In a three-stage lift mast the stages nest side by side, and the middle stage needs an upright on each side, 400 a year in all. Measured up from its foot, it has room for 2,900 mm; its outer side carries two roller stubs with 25 mm pilots at 160 and 600 mm, and a cross tie is held by M16 screws at 22 and 76 mm. On its inner side run the next stage's rollers, 127.6 mm in diameter and 25.6 mm wide, 467 mm apart, which press on it fore and aft with 19.7 kN each and bend it with 9.2 kN m; near its top a guide block is held by two M12 countersunk screws, 70 mm apart at 2,872 mm. The neighbouring outer stage passes its back at 3 mm, and that stage's own guide block slides along it with 0.5 mm of play.

The rollers need two parallel tracks with a web between them, so the upright is a rolled channel of S355, 160 × 45 mm and 16 mm thick. Between the flanges it has 128 mm, which gives the rollers 0.4 mm of play.

Bending: the section modulus is about 128,600 mm³, so 9.2 kN m gives 72 MPa. The roller's contact pressure is 0.418 × √(19,700 × 210,000 / (21.6 × 63.8)) = 724 MPa, which the flange bears without a hardened track.

It is sawn to 2,890 mm. All holes go through the web: the stub pilots and tie screws lie on its middle line, where bending does not stress it. The guide's screw holes are countersunk from the back, so that the heads lie flush: the outer stage's guide block slides over them with only 0.5 mm of play.

Because every hole is on the middle line or in a symmetrical pair, one drilled rail serves left and right. The sawn ends are broken by grinding, as a roller or a hand meets them.

CAD program (build123d, mm):

```python
"""Middle rail."""

from build123d import *

RAIL_W, RAIL_H, RAIL_T = 160, 45, 16  # the channel of mast and legs
MAST_X = 696
MIDDLE_Z = (100, 2990)
PILOT = 25
MIDDLE_ROLLERS = (260, 700)
HEAD_STOP = (731, 2964)
GUIDE_SCREWS = [s * (HEAD_STOP[0] - MAST_X) for s in (-1, 1)]
MIDDLE_GUIDE_Z = 2972
FOOT_TIE_SCREWS = (122, 176)
CLEAR = {3: 3.4, 4: 4.5, 5: 5.5, 6: 6.6, 8: 9, 10: 11, 12: 13.5, 16: 17.5}  # ISO 273 medium
UP = (0, 0, 1)
FORE = (1, 0, 0)
NEAR = (0, -1, 0)
FAR = (0, 1, 0)


def facing(way, point, x_dir=None):
    """The place at a point whose z runs the given way."""
    return Location(Plane(point, x_dir=x_dir or (FAR if way[0] else FORE), z_dir=way))


def side(y):
    """For a plate drawn in (x, z), whose thickness runs from y toward the near side."""
    return facing(NEAR, (0, y, 0))


def on(places, points, z=0, way=UP):
    """Places at points (x, y) and height z of each of some other places."""
    return [place * facing(way, (x, y, z)) for place in places for x, y in points]


def area(x0, y0, x1, y1, r=0, mode=Mode.ADD):
    with Locations(((x0 + x1) / 2, (y0 + y1) / 2)):
        if r:
            RectangleRounded(abs(x1 - x0), abs(y1 - y0), r, mode=mode)
        else:
            Rectangle(abs(x1 - x0), abs(y1 - y0), mode=mode)


def boss(d, z0, z1, points=((0, 0),), place=Location(), mode=Mode.ADD):
    """Cylinders from z0 to z1 at points of a place."""
    with Locations(*on([place], points, (z0 + z1) / 2)):
        Cylinder(d / 2, abs(z1 - z0), mode=mode)


def bore(d, z0, z1, points=((0, 0),), place=Location()):
    boss(d, z0, z1, points, place, Mode.SUBTRACT)


def countersink(d, places, deeper=0):
    """For the head of an ISO 10642 screw."""
    with Locations(*places):
        Cone(0, 1.12 * d + deeper, 1.12 * d + deeper, align=(Align.CENTER, Align.CENTER, Align.MAX), mode=Mode.SUBTRACT)


def channel(length, drilled):
    """A sawn length of the rail section along z, its back on y = 0; drilled is [(diameter, [(x, z), ...]), ...] through its back."""
    with BuildPart() as rail:
        with BuildSketch():
            area(-RAIL_W / 2, 0, RAIL_W / 2, RAIL_H)
            area(-RAIL_W / 2 + RAIL_T, RAIL_T, RAIL_W / 2 - RAIL_T, RAIL_H, mode=Mode.SUBTRACT)
        extrude(amount=length)
        for d, points in drilled:
            bore(d, -RAIL_T, 0, points, side(0))
    return rail.part


span = MIDDLE_Z
guide_z = MIDDLE_GUIDE_Z
drilled = [(PILOT, MIDDLE_ROLLERS), (CLEAR[16], FOOT_TIE_SCREWS)]

seats = [(x, guide_z - span[0]) for x in GUIDE_SCREWS]
with BuildPart() as rail:
    add(channel(span[1] - span[0], [(CLEAR[12], seats), *[(d, [(0, z - span[0]) for z in heights]) for d, heights in drilled]]))
    countersink(12, on([side(0)], seats))

result = rail.part
```
